When a mould pushes back the pressure plate of a wax dispenser, with 4 N at most, a lever must trip a microswitch, then return by a spring. From its 3 mm pivot pin, in a bracket 42 mm wide inside, a fixed 3 mm stop pin lies 11.5 mm behind, the spring stands 10 mm behind and 9 mm to one side, round a peg pressed into a 4.2 mm hole, on a face 6 mm up, and the switch's button rests at that height, 13.5 mm behind and 18 mm to the other side, tripping after 0.8 mm of its 2.4 mm travel. The plate hangs on a 3 mm pin 34.5 mm below and 1 mm behind the pivot, its sides 42 mm apart inside with a spring washer in each gap and its front wall 6.5 mm before the pin; it is set up to 8 mm lower, must fold up through 180 degrees at 10 mm but never under a push, and reaches 63.5 mm below the pivot in use (2,000 levers a year, near wax at 75 °C).

The lever has to limit its own stroke, or a hard push would crush the switch. The stop pin therefore passes through a 4.6 mm hole, whose edges allow 1.6 mm. At 11.5 mm from the pivot that is 8 degrees, which lifts the button about 2 mm: past the trip point, short of its 2.4 mm.

It is laser-cut from 1.52 mm stainless 304 and bent three times: two cheeks, and a tail on top for spring and button. At 40.8 mm wide it leaves 0.6 mm on each side for play and washers. Pivot and stop holes are drilled in line after bending.

Slots of 3.2 mm let the plate's pin slide down 10 mm. Along them the cheeks' straight front edges back up the plate, so a push can't fold it. Only at the bottom do the round ends, of 6.1 mm radius, let its wall swing past.

The cheeks' weakest section, 10.6 mm wide, bears 4 x 33 / 57 mm³ = 2.3 MPa as the switch trips. A hard push against the stop loads it more: 50 N, say, makes 50 x 33 / 57 = 29 MPa, still far below the 205 MPa at which 304 yields.

The part in CadQuery (millimetres):

```python
"""Lever. Its pivot lies at y = 433, z = 155.5, with x = 0 midway between the cheeks; the front faces +y and z points up. The stop pin passes through an oversize hole, whose edges end the stroke both ways. The cheeks' front edges take the push on the pressure plate."""

import cadquery as cq

BRACKET_T = 1.52
STANDOFF_D = 4.2
LEVER_X, LEVER_Y, LEVER_PLAY = 22.5, 440, 0.6
PIVOT, STOP_PIN, FLAP_PIVOT, PIN_D, PIN_HOLE, STOP_D = (433, 155.5), (421.5, 155.5), (432, 121), 3, 3.1, 4.6
KNEE_Z = 125
TAIL_Y = (417.5, 435.5)
TAIL_Z = 161.5
SPRING_AT = (9, 423)
FLAP_DROP = 10
CHEEK_R = 6.1
CHEEK_X = LEVER_X - BRACKET_T - LEVER_PLAY
STOP_HOLE = (STOP_PIN[0], STOP_PIN[1] - (STOP_D - PIN_D) / 2)


def pad(plane, corners, start, end):
    """A closed outline, extruded along the plane's normal."""
    return cq.Workplane(plane).workplane(offset=start).polyline(corners).close().extrude(end - start)


def rounded(body, edges):
    """Fillet the edges with these middle points, each with its radius."""
    for middle, r in edges:
        body = body.edges(cq.selectors.NearestToPointSelector(middle)).fillet(r)
    return body


def cross_hole(place, d):
    return cq.Workplane("YZ").moveTo(*place).circle(d / 2).extrude(LEVER_X, both=True)


x, y, t, top = CHEEK_X, LEVER_Y, BRACKET_T, TAIL_Z - BRACKET_T - 0.5
rear, front, end = FLAP_PIVOT[0] - CHEEK_R, FLAP_PIVOT[0] + CHEEK_R, FLAP_PIVOT[1] - FLAP_DROP

# the inside radius of the bends is the sheet's thickness
web = pad(
    "XY",
    [(x, y - 5), (x, y), (-x, y), (-x, y - 5), (t - x, y - 5), (t - x, y - t), (x - t, y - t), (x - t, y - 5)],
    KNEE_Z,
    top - 7,
)
middle = (KNEE_Z + top - 7) / 2
web = rounded(
    web,
    [
        ((x, y, middle), 2 * t),
        ((-x, y, middle), 2 * t),
        ((x - t, y - t, middle), t),
        ((t - x, y - t, middle), t),
    ],
)

cheek = pad(
    "YZ",
    [
        (front, end),
        (front, KNEE_Z - 1.5),
        (y - 3.5, KNEE_Z - 1.5),
        (y - 3.5, top),
        (416.5, top),
        (416.5, 148),
        (rear, 138),
        (rear, end),
    ],
    x - t,
    x,
)
middle = x - t / 2
cheek = rounded(cheek, [((middle, 416.5, top), 2), ((middle, 416.5, 148), 2), ((middle, rear, 138), 4)])
cheek = cheek.union(
    cq.Workplane("YZ", origin=(x - t, 0, 0)).moveTo(FLAP_PIVOT[0], end).circle(CHEEK_R).extrude(t)
)

tab = pad(
    "YZ",
    [(y, top - 9), (y, TAIL_Z), (y - 9, TAIL_Z), (y - 9, TAIL_Z - t), (y - t, TAIL_Z - t), (y - t, top - 9)],
    4 - x,
    x - 4,
)
tab = rounded(tab, [((0, y, TAIL_Z), 2 * t), ((0, y - t, TAIL_Z - t), t)])

tail = (
    cq.Workplane("XY", origin=(0, sum(TAIL_Y) / 2, TAIL_Z - t))
    .box(2 * x - 1, TAIL_Y[1] - TAIL_Y[0], t, centered=(True, True, False))
    .edges("|Z")
    .fillet(1)
)

flap_slot = (
    cq.Workplane("YZ")
    .center(FLAP_PIVOT[0], end + FLAP_DROP / 2)
    .slot2D(FLAP_DROP + PIN_D + 0.2, PIN_D + 0.2, 90)
    .extrude(LEVER_X, both=True)
)
spring_hole = cq.Workplane("XY", origin=(0, 0, TAIL_Z)).moveTo(*SPRING_AT).circle(STANDOFF_D / 2).extrude(-t)

result = (
    web.union(cheek)
    .union(cheek.mirror("YZ"))
    .union(tab)
    .union(tail)
    .cut(flap_slot)
    .cut(cross_hole(PIVOT, PIN_HOLE))
    .cut(cross_hole(STOP_HOLE, STOP_D))
    .cut(spring_hole)
)
```
